A vacuum valve has two side ports, and each needs a short pipe from the body to its flange. Distances are from the body's axis.
- Inner end: at 19.75 mm, in a 9.6 mm socket in the body wall.
- Outer end: at 37.9 mm, in a 9.6 mm socket in the flange.
- Past each end the opening narrows to 7.9 mm. The pipe must rest on that shoulder, and be welded there from inside without filler.
- The passage needs at least the area of a 6 mm hole.
- It carries part of the valve's 0.8 kg, and 1 bar from outside.
- Ultra-high vacuum inside; baked at 200 °C.
- Two to a valve, 600 a year.

Standard 3/8 inch tube, 9.53 mm outside, fits the 9.6 mm sockets with 0.07 mm of play, so only the wall and the length need settling. I take a 1.65 mm wall in 304L. The bore is then 6.23 mm, or 30.5 mm² against the 28.3 asked.

The wall also suits the welds. Against a 7.9 mm opening about half of it rests on the shoulder, and the other 0.8 mm stands in view as metal to melt, since no filler is added. A thin tube with a bore over 7.9 mm would show no edge at all.

Ordinary tube may be 0.13 mm over outside and 10% over in the wall, enough to miss the socket or the 6 mm passage. So each bar is gauged first: one over 9.55 mm outside is skimmed to 9.53 mm, and one that won't pass a 6 mm pin is sent back.

Each piece is faced and parted off on the lathe at 18.15 mm. The ends must be square, because they set the distance to the flange and close the joint that is to be fused. Electropolishing follows after welding.

The model, in CadQuery:

```python
"""Side tube, along Z from its outer end, which lies 37.9 mm from the body's axis."""

import cadquery as cq

PORT_REACH = 40.5  # from the body's axis to the mating face of the flange
TUBE_D, TUBE_WALL = 9.53, 1.65
TUBE_BORE = TUBE_D - 2 * TUBE_WALL
TUBE_END = 2.6
SHELL_D = 41.3
PORT_SOCKET = 0.9
SIDE_TUBE_L = PORT_REACH - TUBE_END - SHELL_D / 2 + PORT_SOCKET

result = (
    cq.Workplane("XY")
    .circle(TUBE_D / 2)
    .circle(TUBE_BORE / 2)
    .extrude(SIDE_TUBE_L)
)
```
